- Top of a robot's electronics box, and the platform for its radio, antennas and rain shield.
- Origin: mid-width at the box's front wall; y rearward. The box is 239.4 x 254.
- M3 screws into the box at x ±111, y 10 and 244; shield posts with M3 studs at x ±111, y 24 and 230.
- Two removable hatches, 82 x 96, centred at x ±62, y 82, each with M3 screws at (±36.5, ±43.5) from its centre. Hands reach the computers' plugs through them.
- Radio at (66, 181), M3 threads 30 mm fore and aft; GPS antenna at (-14, 182), 20 mm fore and aft. Each has a lead beneath.
- Antenna sockets, 6 mm thread, at (82, 20) and (-96, 243).
- Cable grommets for 16 mm holes at (-40, 20) and (60, 16).
- Rain, and hands leaning on it. Ten a year.

The hatches come off often, so their screws need real threads in the lid. In 4 mm plate an M3 thread has eight turns; in thin sheet I would need eight pressed nuts round the openings. The plate also stays flat under the shield's posts and a leaning hand. So the lid is milled from 6061 and painted.

It measures 240 x 254, just covering the box, with 5 mm corners and a 3 mm round along the top edge for the hands that reach over it. The two openings are 64 x 78, which leaves each hatch a 9 mm seat all round with its screws in the middle of that seat.

The rest are plain holes: 3.4 mm for screws and studs, 8 for the units' leads, 6.4 for the antenna sockets and 16 for the grommets.

CAD program (OpenSCAD, mm):

```openscad
// Box lid.

$fn = 96;

CLEAR_3 = 3.4;  // clearance holes
BAY = 120;
GROMMET_D = 16;
BOX_Y0 = 216;
BOX_L = 254;
LID_T = 4;
LID_CORNER = 5;
LID_EDGE = 3;
LID_BOLT_X = 111;
LID_BOLTS_Y = [226, 460];
POSTS_Y = [240, 446];
HATCH_X = 62;
HATCH_Y = 298;
HATCH_W = 82;
HATCH_L = 96;
HATCH_LAP = 9;
HATCH_CORNER = 6;
HATCH_BOLT_D = 3;
HATCH_BOLTS = [for (x = [-1, 1], y = [-1, 1]) [x * (HATCH_W - HATCH_LAP) / 2, y * (HATCH_L - HATCH_LAP) / 2]];
MODEM_AT = [66, 397];
MODEM_BOLT_PITCH = 60;
GPS_AT = [-14, 398];
GPS_BOLT_PITCH = 40;
UNIT_WIRE_D = 8;
ANTENNAS = [[82, 236], [-96, 459]];
ANTENNA_HOLE = 6.4;
LID_WIRES = [[-40, 236], [60, 232]];  // grommets: camera leads, supply
eps = 0.01;

LID_BOLTS = [for (s = [1, -1], y = LID_BOLTS_Y) [s * LID_BOLT_X, y]];
POSTS = [for (s = [1, -1], y = POSTS_Y) [s * LID_BOLT_X, y]];
ALL_HATCH_BOLTS = [for (s = [1, -1], p = HATCH_BOLTS) [s * HATCH_X, HATCH_Y] + p];
LID_UNIT_BOLTS = [
    for (unit = [[MODEM_AT, MODEM_BOLT_PITCH], [GPS_AT, GPS_BOLT_PITCH]], s = [1, -1])
        unit[0] + [0, s * unit[1] / 2]
];

// Holes through the lid.
module drill(places, d) {
    for (p = places)
        translate([p[0], p[1], -LID_T - eps])
            cylinder(d = d, h = LID_T + 2 * eps);
}

// Round corner of the lid, with its top edge rounded over.
module lid_corner() {
    rotate_extrude()
        polygon(concat(
            [[0, -LID_T], [LID_CORNER, -LID_T]],
            [for (i = [0:24])
                [LID_CORNER - LID_EDGE + LID_EDGE * cos(i * 90 / 24),
                 -LID_EDGE + LID_EDGE * sin(i * 90 / 24)]],
            [[0, 0]]
        ));
}

module lid_plate() {
    hull()
        for (x = [-BAY + LID_CORNER, BAY - LID_CORNER],
             y = [BOX_Y0 + LID_CORNER, BOX_Y0 + BOX_L - LID_CORNER])
            translate([x, y, 0])
                lid_corner();
}

module hatch_opening() {
    translate([0, 0, -LID_T - eps])
        linear_extrude(LID_T + 2 * eps)
            offset(r = HATCH_CORNER)
                square([HATCH_W - 2 * HATCH_LAP - 2 * HATCH_CORNER,
                        HATCH_L - 2 * HATCH_LAP - 2 * HATCH_CORNER], center = true);
}

// Its top lies on z = 0, and the box's front wall at y = 216: take 216 off each y here to get the brief's.
module box_lid() {
    difference() {
        lid_plate();
        for (x = [HATCH_X, -HATCH_X])
            translate([x, HATCH_Y, 0])
                hatch_opening();
        drill(concat(LID_BOLTS, POSTS, LID_UNIT_BOLTS), CLEAR_3);
        drill(ALL_HATCH_BOLTS, HATCH_BOLT_D);
        drill([MODEM_AT, GPS_AT], UNIT_WIRE_D);
        drill(ANTENNAS, ANTENNA_HOLE);
        drill(LID_WIRES, GROMMET_D);
    }
}

box_lid();
```
